This is the floor of a welded carriage that carries a robot arm along a track. Datum: midway between the rails at mid-length, x along the track.

- Below: two bars at y = ±450 mm on three guide blocks each, at x = −600, 0 and 600. Each block takes four M10 screws on 60 × 60 mm, put in from above.
- Above: a welded box carries the arm.
- Drive at (−490, 295): a 134 mm boss passes down through the floor and shifts ±5 mm in y. Its plate takes four M16 on 236 × 120 mm. Under the plate hang the heads of four M12 screws, 18 mm across and 12 mm high, at ±70.7 mm in x and y from the drive's axis; they shift with the boss. A greaser's axle, 25.4 mm over its hexagon's corners, passes 105 mm further along x.
- Two M18 × 1 switches at x = −700 and −400, y = −130. Two M8 at x = −754, y = −50 and 110. An M6 earth screw at (−540, 120).
- Sheet covers screw to both ends at x = ±773, with six M6 in each end at half the floor's thickness, at y = −538, −475, −145, 185, 515 and 578. Side covers' inner faces are at y = −558 and 598.
- Loads: 23 kN weight, 12.5 kN m sideways tipping, 18 kN drive force.
- 20 a year.

The floor ties the two rail bars together and is the lower flange of the box above, so I make it one S235 plate, 1,546 × 1,155 × 25 mm. The thickness comes from the threads: 25 mm gives the drive's M16 bolts about one and a half diameters without nuts, which nobody could reach. It also leaves room for M6 threads in the plate's ends, where the covers screw on.

The drive's window is 176 mm square. With the drive shifted by 5 mm, 16 mm stay free beside the 134 mm boss, but only 3.3 mm beside the heads of the M12 screws, so these set the window's size. A notch 44 mm wide on one side lets the greaser's axle through. A second opening, 400 × 240 mm in the middle, takes off 18 kg.

The laser cuts the outline and windows. The holes are drilled and tapped only after welding, because welding pulls the plate and the 24 block screws must still find their threads.

The model, in CadQuery:

```python
"""Deck."""

import cadquery as cq


def grid(us, vs):
    return [(u, v) for u in us for v in vs]


def row(count, pitch, middle=0):
    return [middle + pitch * (k - (count - 1) / 2) for k in range(count)]


def about(spots, at):
    return [(u + at[0], v + at[1]) for u, v in spots]


PITCH = {3: 0.5, 4: 0.7, 5: 0.8, 6: 1, 8: 1.25, 10: 1.5, 12: 1.75, 16: 2, 20: 2.5, 24: 3}
CLEAR = {3: 3.4, 4: 4.5, 5: 5.5, 6: 6.6, 8: 9, 10: 11, 12: 13.5, 16: 17.5, 20: 22}
BED_WIDTH = 980
BEAM_WIDTH = 150
CROSS_LENGTH = BED_WIDTH - 2 * BEAM_WIDTH
RAIL_Y = 450
BLOCK_HOLES, BLOCK_STATIONS = grid(row(2, 60), row(2, 60)), row(3, 600)
BLOCK_THREAD = 10  # of the narrow, high size 45 block, ISO 12090-1
RACK_MODULE = 5
RACK_Y = 355
PINION_TEETH = 24
DRIVE_X, DRIVE_Y = -490, RACK_Y - RACK_MODULE * PINION_TEETH / 2
STRIP_WIDTH = 235
CHAIN_Y = 30
CARRIAGE_LENGTH, CARRIAGE_FRONT, CARRIAGE_BACK = 1550, -560, 600
CARRIAGE_Y, CARRIAGE_WIDTH = (CARRIAGE_FRONT + CARRIAGE_BACK) / 2, CARRIAGE_BACK - CARRIAGE_FRONT
COVER_SHEET = 2
PLATE = 25
PLATE_LENGTH, PLATE_WIDTH, PLATE_CORNER = CARRIAGE_LENGTH - 2 * COVER_SHEET, CARRIAGE_WIDTH - 2 * COVER_SHEET - 1, 6
SKID_HOLES = [(x + u, v) for x in BLOCK_STATIONS for u, v in BLOCK_HOLES]
DECK_BOLTS = [(u, y + v) for y in (-RAIL_Y, RAIL_Y) for u, v in SKID_HOLES]
RETURN_SCREW = 22
END_COVER_SCREWS = grid(row(4, 330, CARRIAGE_Y), [PLATE / 2])
RETURN_SCREWS = grid([CARRIAGE_FRONT + RETURN_SCREW, CARRIAGE_BACK - RETURN_SCREW], [PLATE / 2])
DRIVE_WINDOW = 176
DRIVE_BOLTS = grid(row(2, 236), row(2, 120))
FELT_TEETH = 18
OILER_NOTCH = 22
OILER_X = RACK_MODULE * (PINION_TEETH + FELT_TEETH) / 2
BRACKET_X = -720
BRACKET_SCREWS = grid([BRACKET_X - 34], row(2, 160, CHAIN_Y))
SWITCH_X = -550
SWITCH_D = 18
SLOW_ZONE, OVERRUN, LIMIT_NOTCH = 500, 200, (550, 50)
SWITCH_Y = STRIP_WIDTH - (CROSS_LENGTH + LIMIT_NOTCH[1]) / 2
SWITCHES = grid(row(2, SLOW_ZONE - OVERRUN, SWITCH_X), [SWITCH_Y])
DECK_EARTH = (-540, 120)
DRIVE_AT = (DRIVE_X, DRIVE_Y)

SCREW, SCREW_DEPTH = 6, 14
TAP_DRILL, TAP_DRILL_DEPTH = SCREW - PITCH[SCREW], SCREW_DEPTH + 3 * PITCH[SCREW]


def drive_window():
    """The drive's square window with the oiler's notch on its +x side."""
    edge = DRIVE_WINDOW / 2
    notch = (
        cq.Workplane()
        .box(OILER_X + OILER_NOTCH, 2 * OILER_NOTCH, PLATE, centered=(False, True, False))
        .edges("|Z and >X").fillet(14)
    )
    inner_corners = cq.selectors.BoxSelector(
        (edge - 1, -OILER_NOTCH - 1, 1), (edge + 1, OILER_NOTCH + 1, PLATE - 1)
    )
    return (
        cq.Workplane()
        .rect(DRIVE_WINDOW, DRIVE_WINDOW).extrude(PLATE)
        .edges("|Z").fillet(14)
        .union(notch)
        .edges(inner_corners).fillet(6)
        .translate((DRIVE_X, DRIVE_Y, 0))
    )


def make_deck():
    middle_window = (
        cq.Workplane(origin=(165, 0, 0))
        .rect(400, 240).extrude(PLATE)
        .edges("|Z").fillet(60)
    )
    edge_screws = END_COVER_SCREWS + RETURN_SCREWS
    edge_taps = (
        cq.Workplane("YZ", origin=(PLATE_LENGTH / 2, 0, 0))
        .pushPoints(edge_screws).circle(SCREW / 2).extrude(-SCREW_DEPTH)
        .pushPoints(edge_screws).circle(TAP_DRILL / 2).extrude(-TAP_DRILL_DEPTH)
    )
    return (
        cq.Workplane(origin=(0, CARRIAGE_Y, 0))
        .rect(PLATE_LENGTH, PLATE_WIDTH).extrude(PLATE)
        .edges("|Z").fillet(PLATE_CORNER)
        .cut(middle_window)
        .cut(drive_window())
        .cut(edge_taps)
        .cut(edge_taps.mirror("YZ"))
        .faces(">Z").workplane(origin=(0, 0, PLATE))
        .pushPoints(DECK_BOLTS).hole(CLEAR[BLOCK_THREAD])
        .pushPoints(about(DRIVE_BOLTS, DRIVE_AT)).hole(16)
        .pushPoints(BRACKET_SCREWS).hole(8)
        .pushPoints(SWITCHES).hole(SWITCH_D)
        .pushPoints([DECK_EARTH]).hole(SCREW, SCREW_DEPTH)
        .pushPoints([DECK_EARTH]).hole(TAP_DRILL, TAP_DRILL_DEPTH)
    )


result = make_deck()
```
